- In a welding robot's forearm, a plastic tube brings the torch cable into an open channel. This part closes the channel round the tube, so that spatter and dust stay out of the motor room.
- Datum: the tube's axis. The tube is 36 mm outside, and its front end needs holding.
- The channel is as cast, 28 mm to each side, 29 mm down and 24 mm up, with 20 mm corner radii.
- The tube ends 15 mm in front of a slot through which motor leads leave the channel; the slot must stay behind this part.
- Tube and channel turn together, so nothing slides. The cable inside tugs at the tube.
- It is pushed in by hand from the channel's open end.
- 400 a year.

A cast channel varies by some tenths, so a rigid plug would gape. Rubber takes that up. I make the block 1 mm larger than the channel all round, 58 × 55 mm, and it holds itself by being squeezed, without glue or screws.

The hole is 35 mm for a 36 mm tube, tight enough to carry the tube's end and still let it be pushed through. At the top, the narrowest place, 7.5 mm of rubber is left.

Thin sheet would fold over as it is pushed in, and would let the tube nod. At 8 mm thick it stands square and still fits in the 15 mm. It has the same section all through, so a steel-rule die cuts it from NBR sheet, and no mould is needed.

The model, in CadQuery:

```python
"""Channel seal. Shuts the arm's inside off from spatter and dust where the torch cable's tube ends."""

import cadquery as cq

CAST_GRIP = 1  # rubber stands so far into a cast wall

CHANNEL_ROOF = [(546, 24), (600, 24), (680, 31.5), (790, 31.5)]  # place along the forearm, and the roof's height there above the tube's axis; the seal sits where it is 24
CHANNEL_HALF = 28
CHANNEL_FLOOR = -29
CHANNEL_SEAL_T = 8
TORCH_TUBE = (36, 33)
TORCH_TUBE_SEAT = TORCH_TUBE[0] - 1  # the hole's diameter, 1 under the tube's outside, so that the rubber grips it

result = (
    cq.Workplane("XY")
    .center(0, (CHANNEL_FLOOR + CHANNEL_ROOF[0][1]) / 2)
    .rect(2 * (CHANNEL_HALF + CAST_GRIP), CHANNEL_ROOF[0][1] - CHANNEL_FLOOR + 2 * CAST_GRIP)
    .extrude(CHANNEL_SEAL_T)
    .edges("|Z")
    .fillet(20 + CAST_GRIP)
    .faces(">Z")
    .workplane(origin=(0, 0, 0))
    .hole(TORCH_TUBE_SEAT)
)
```
